A fitter opens this plug to reach the end of a motor's shaft with a release tool, then closes it again, watertight. He carries a screwdriver or a coin.

Take the cover's face, where the plug seats, as zero. Inward there is a smooth bore of 30.6, 3 deep, then an M30 x 1.5 thread down to 13. A 27.5 x 2 O-ring is to seal in the smooth bore. The seat is a flat ring 44 across.

The shaft's end is 14 across, turns at 3,000 rpm on the same axis, and stands 6 out beyond the seat. Nothing may touch it. The plug may stand out up to 45.

It sees splashing water and -15 to 100 °C. 8,000 a year.

Everything about this piece is round except the slot, so it is turned from 6061-T6 bar and painted on the outside.

The thread is 8 mm long behind a plain neck of 27.5. In the 30.6 bore that neck squeezes the O-ring from 2 to 1.55 mm, and the 38 mm head seats metal to metal, so tightening can't crush the ring further.

A 21 mm hollow runs through the plug and 9 mm into the head. The shaft's end then has 3 mm free ahead of it and 3.5 mm all round. The head is 14.5 high, which leaves 5.5 mm over the hollow, and 3 mm under the slot. The slot is 3.5 wide and 2.5 deep, for a coin or a broad blade. One narrow groove runs round the head near its end.

CAD program (CadQuery, mm):

```python
"""Cap."""

import cadquery as cq

CAP_D = 38
CAP_L = 14.5
CAP_GROOVE = (1.3, 1.5, 2.5)  # width, depth, from the end
CAP_THREAD = (30, 1.5, 11)
CAP_RING = (27.5, 2)
CAP_RING_W = 3
CAP_HOLLOW, CAP_SLOT = (21, 9), (24, 3.5, 2.5)

CAP_GROOVE_AT = CAP_L - CAP_GROOVE[2] - CAP_GROOVE[0]

r, thread, neck = CAP_D / 2, CAP_THREAD[0] / 2, CAP_RING[0] / 2
plug = [(thread - 1.2, -CAP_THREAD[2]), (thread, 1.2 - CAP_THREAD[2]), (thread, -CAP_RING_W), (neck, -CAP_RING_W), (neck, 0)]
groove = [
    (r, CAP_GROOVE_AT),
    (r - CAP_GROOVE[1], CAP_GROOVE_AT),
    (r - CAP_GROOVE[1], CAP_GROOVE_AT + CAP_GROOVE[0]),
    (r, CAP_GROOVE_AT + CAP_GROOVE[0]),
]

cap = (
    cq.Workplane("XZ")
    .polyline([(0, -CAP_THREAD[2]), *plug, (r, 0), *groove, (r, CAP_L - 0.8), (r - 0.8, CAP_L), (0, CAP_L)])
    .close()
    .revolve(360, (0, 0), (0, 1))
    .faces("<Z")
    .workplane(origin=(0, 0, 0))
    .circle(CAP_HOLLOW[0] / 2)
    .cutBlind(-(CAP_THREAD[2] + CAP_HOLLOW[1]))
    .faces(">Z")
    .workplane(origin=(0, 0, 0))
    .slot2D(*CAP_SLOT[:2], angle=90)
    .cutBlind(-CAP_SLOT[2])
)

result = cap
```
